A ball screw's tail support needs a seat on a welded machine bed. This job is that seat, 12 a year.

Take the bed deck's top as zero height and the screw's line as the middle. The deck is rough, welded steel plate. The support's underside must lie at 14.5 mm, true to the other seats of the same drive. The support is 150 mm wide across the screw and 30 mm long along it. Two M10 screws come down through it, 42 mm to each side of the middle, and reach 12 mm below its underside. Two 8 mm pins, 24 mm to each side on the same line, locate it and must stand 10 mm out of the seat.

If the table runs on to its buffers under full drive, 15.3 kN pushes along the screw, 61 mm above the seat.

The bed's plate isn't flat enough to carry a screw support, so the seat is a separate block that is ground after welding.

It is sawn from S235 flat bar, which welds to the bed, and finishes at 150 x 40 x 14.5 mm. The width is the support's. The 40 mm length is 10 mm more than the support's, which gives the welds a wider foot against tipping. At full drive they resist 15.3 kN x 75.5 mm = 1,155 N m, or about 29 kN over the 40 mm.

Two M10 threads run right through at ±42 mm, so the screws' 12 mm has full thread and can't bottom. The pin holes at ±24 mm are reamed to 7.97 mm, so that the pins press in and stay when the support is lifted off. Both pairs are drilled after welding, in line with the rest of the drive.

The part in FreeCAD (millimetres):

```python
"""Y support pad."""

import FreeCAD as App
import Part
from FreeCAD import Vector


def pair(half, middle=0):
    return (middle - half, middle + half)


PRESS = {8: 7.97, 10: 9.97, 16: 15.97}
GROUND_OFF = 0.5
FEED = dict(support_dowels=pair(24),
            housing=(150, 38, 50, 80), carry=10, support=(38, 38, 30), support_x=42)
DECK_Z = 400
Y_SCREW_Z = 453 - GROUND_OFF

height = Y_SCREW_Z - FEED["support"][0] - DECK_Z


def holes(d, xs):
    return [Part.makeCylinder(d / 2, height + 2, Vector(x, 0, -1)) for x in xs]


length, width = FEED["housing"][0], 40
pad = Part.makeBox(length, width, height, Vector(-length / 2, -width / 2, 0))
pad = pad.cut(holes(FEED["carry"], pair(FEED["support_x"])))
pad = pad.cut(holes(PRESS[8], FEED["support_dowels"]))

result = pad
Part.show(result)
```
